Forty polymer balls, 5 mm across, run on an 85 mm circle in a robot joint's main bearing. They need a separator, 3,000 a year.

Use the plane through the ball centres as zero. The inner race's land has a radius of 41.6 mm and ends 6.7 mm ahead of that plane. The outer race's land never comes closer to the axis than 43.4 mm, and a plate closes the space 7.1 mm ahead. During assembly the separator is already in place between the races when the balls are put in one at a time from outside, through a gap between flange and ring.

It turns at about 5 rpm and carries no load beyond pushing idle balls along. There is no grease, and the balls must not scrape.

The lands leave a gap of 1.8 mm, so the cage is a single thin ring, 1.2 mm thick at its back, with 0.3 mm free on each side. It rides on the balls and touches neither land. The open pockets don't keep it from sliding ahead, though: when that way is down, it drops about 1 mm and its back rubs on the plate. Only its own 2 g press there, and the fingers still reach past the ball centres. Acetal slides well without grease.

Neighbouring balls stand 6.67 mm apart. Pockets 5.2 mm wide give each ball 0.1 mm a side and leave fingers about 1.5 mm wide between them. The pockets go right through the ring's wall, so balls can enter from outside.

Closed round pockets would need forty side cores in the mould. I leave them open to the rear instead: an arch over each ball, with sides that widen slightly toward the open end. The ring then pulls straight off one core. The fingers end 1.5 mm behind the ball centres. The unbroken back, from 2.6 to 6 mm ahead of the centres, is 3.4 mm high and holds the fingers in line.

The model, in CadQuery:

```python
"""Ball cage. Ahead is +z, and the brief's zero plane lies at z = 51.5."""

import math
import cadquery as cq

RACE_Z = 51.5  # between the race rings, through the balls' centres
BALLS, BALL_D, BALL_R = 40, 5, 42.5
CAGE_T, CAGE_Z, CAGE_PLAY = 1.2, (50, 57.5), 0.1


def lean(height, angle):
    return height * math.tan(math.radians(angle))


low, high = CAGE_Z
thin, pocket = CAGE_T / 2 - lean(high - low, 0.6), BALL_D / 2 + CAGE_PLAY
cutter = (
    cq.Workplane("YZ")
    .workplane(offset=BALL_R - CAGE_T)
    .moveTo(-pocket - 0.05, low)
    .lineTo(pocket + 0.05, low)
    .lineTo(pocket, RACE_Z)
    .threePointArc((0, RACE_Z + pocket), (-pocket, RACE_Z))
    .close()
    .extrude(2 * CAGE_T)
)
cutters = (
    cq.Workplane("XY")
    .polarArray(0, 0, 360, BALLS)
    .eachpoint(lambda loc: cutter.val().moved(loc))
)
cage = (
    cq.Workplane("XZ")
    .polyline([
        (BALL_R - thin, low),
        (BALL_R + thin, low),
        (BALL_R + CAGE_T / 2, high),
        (BALL_R - CAGE_T / 2, high),
    ])
    .close()
    .revolve(360, (0, 0, 0), (0, 1, 0))
    .cut(cutters)
)

result = cage
```
